The right-hand upright of a folding wheelchair's back also carries the seat's rear and a telescopic push handle. Sizes are from the fold hinge, with the back upright.

- Hinge: two 5 mm plates, middles 17 mm apart, are welded into the foot. The hinge's cheeks need 21 mm round the axis.
- Seat pivot: a 12 mm sleeve right through, 236 mm up and 16 mm behind.
- The post's middle line lies 10 mm behind the hinge. From 260 mm up the back reclines a further 18 degrees and runs on for 375 mm.
- Handle: a 22 mm tube slides 120 mm inside the upper part, 7 mm ahead of its middle. Pushed in, the 4 mm slider on the tube's foot has its top 170 mm above the bend. A 6 mm pin locks the handle 367 mm above the bend, and it needs end stops.
- A lap belt's M5 screw goes in the inner side, 30 mm above the bend.
- An end cap's M4 screw goes in the front, 357 mm above the bend.
- Load: 400 N fore or aft from a carer at the drawn-out handle's grip, 885 mm above the hinge, and 360 N down at the seat pivot.
- Outdoors; 500 a year.

The handle has to slide inside, so the post is a hollow section bent in one piece; a welded kink would block the bore and soften the metal. I use 6061 box section 45 mm deep, 30 wide and 2 in the wall. Its 41 x 26 mm bore takes the 22 mm handle and both hinge plates.

A carer's 400 N at the handle bends the foot with 400 x 0.863 = 345 N m. Over 3.3 cm³ that is 105 MPa, against about 110 beside the hinge's weld.

The tube is bent soft to a 135 mm radius, three times its depth, then aged to T6 and drilled, so the bend doesn't pull the holes out of place. The foot starts 22 mm above the hinge, just clear of the cheeks. Two tapped holes in the inner wall take the handle's stop screws, one in front takes the end cap's, and a 7 mm hole takes the lap belt's rivet nut.

The model, in FreeCAD:

```python
"""Right post. The origin is on the hinge's axis, in the middle of the post's width; x runs up, y to the back and z outward."""

import math
import FreeCAD as App
import Part
from FreeCAD import Vector

RAIL_W = 30
RAIL_WALL = 2
BUSH_D = 12
RIVET_D = 7
POST_H, POST_R, POST_V, POST_START, KINK_U, KINK, KINK_R, UPPER_L = 45, 4, 10, 22, 260, 18, 135, 375
SEAT_PIVOT = (236, 16)
HANDLE_V = -7
HANDLE_U = (170, 389)
HANDLE_TRAVEL, LOCK_U, LOCK_D, SLIDER_T, POST_SCREW_V = 120, 367, 6, 4, 12
LAP_U = 30
RIGHT = 1


def polar(radius, angle, centre=(0, 0)):
    return centre[0] + radius * math.cos(math.radians(angle)), centre[1] + radius * math.sin(math.radians(angle))


def turned(point, angle, centre=(0, 0)):
    """A point of a frame that stands at centre and is turned by angle."""
    return polar(math.hypot(*point), math.degrees(math.atan2(point[1], point[0])) + angle, centre)


def drill(shape, diameter, depth, points, way=(0, 0, -1)):
    """Holes in the shape, from the points along way."""
    for point in points:
        shape = shape.cut(Part.makeCylinder(diameter / 2, depth, Vector(*point), Vector(*way)))
    return shape


def rounded_rectangle(width, height, radius):
    """A face across x, with its width along z and its height along y."""
    y, z = height / 2 - radius, width / 2 - radius
    arcs = []
    for k, centre in enumerate([(y, z), (-y, z), (-y, -z), (y, -z)]):
        arcs.append([Vector(0, *polar(radius, 90 * k + a, centre)) for a in (0, 45, 90)])
    edges = []
    for k, arc in enumerate(arcs):
        edges.append(Part.Arc(*arc).toShape())
        edges.append(Part.LineSegment(arc[2], arcs[(k + 1) % 4][0]).toShape())
    return Part.Face(Part.Wire(edges))


def box_section(width, height, wall, radius):
    outer = rounded_rectangle(width, height, radius)
    inner = rounded_rectangle(width - 2 * wall, height - 2 * wall, max(radius - wall, 0.5))
    return outer.cut(inner).Faces[0]


def bent_post(profile):
    """The profile taken along the lower leg, round the kink and along the upper leg."""
    reach = KINK_R * math.tan(math.radians(KINK / 2))
    bend_u = KINK_U - reach
    centre, axis = Vector(bend_u, POST_V + KINK_R, 0), Vector(0, 0, 1)
    start = profile.translated(Vector(POST_START, POST_V, 0))
    bend_start = profile.translated(Vector(bend_u, POST_V, 0))
    bend_end = bend_start.rotated(centre, axis, KINK)
    lower = start.extrude(Vector(bend_u - POST_START, 0, 0))
    bend = bend_start.revolve(centre, axis, KINK)
    upper = bend_end.extrude(Vector(*polar(UPPER_L - reach, KINK), 0))
    return lower.multiFuse([bend, upper]).removeSplitter()


STOP_SCREWS_U = (HANDLE_U[0] - SLIDER_T - 2, HANDLE_U[0] + HANDLE_TRAVEL + 2)
CAP_SCREW_U = 357


def on_upper(u, v):
    return turned((u, v), KINK, (KINK_U, POST_V))


side = RIGHT

post = bent_post(box_section(RAIL_W, POST_H, RAIL_WALL, POST_R))
post = drill(post, BUSH_D, RAIL_W, [(*SEAT_PIVOT, RAIL_W / 2)])
post = drill(post, LOCK_D + 0.3, RAIL_W, [(*on_upper(LOCK_U, HANDLE_V), RAIL_W / 2)])
post = drill(post, 4, 4, [(*on_upper(u, POST_SCREW_V), -side * RAIL_W / 2) for u in STOP_SCREWS_U], (0, 0, side))
post = drill(post, RIVET_D, 4, [(*on_upper(LAP_U, 0), -side * RAIL_W / 2)], (0, 0, side))
post = drill(post, 4, 4, [(*on_upper(CAP_SCREW_U, -POST_H / 2), 0)], (*polar(1, KINK + 90), 0))

result = post
Part.show(result)
```
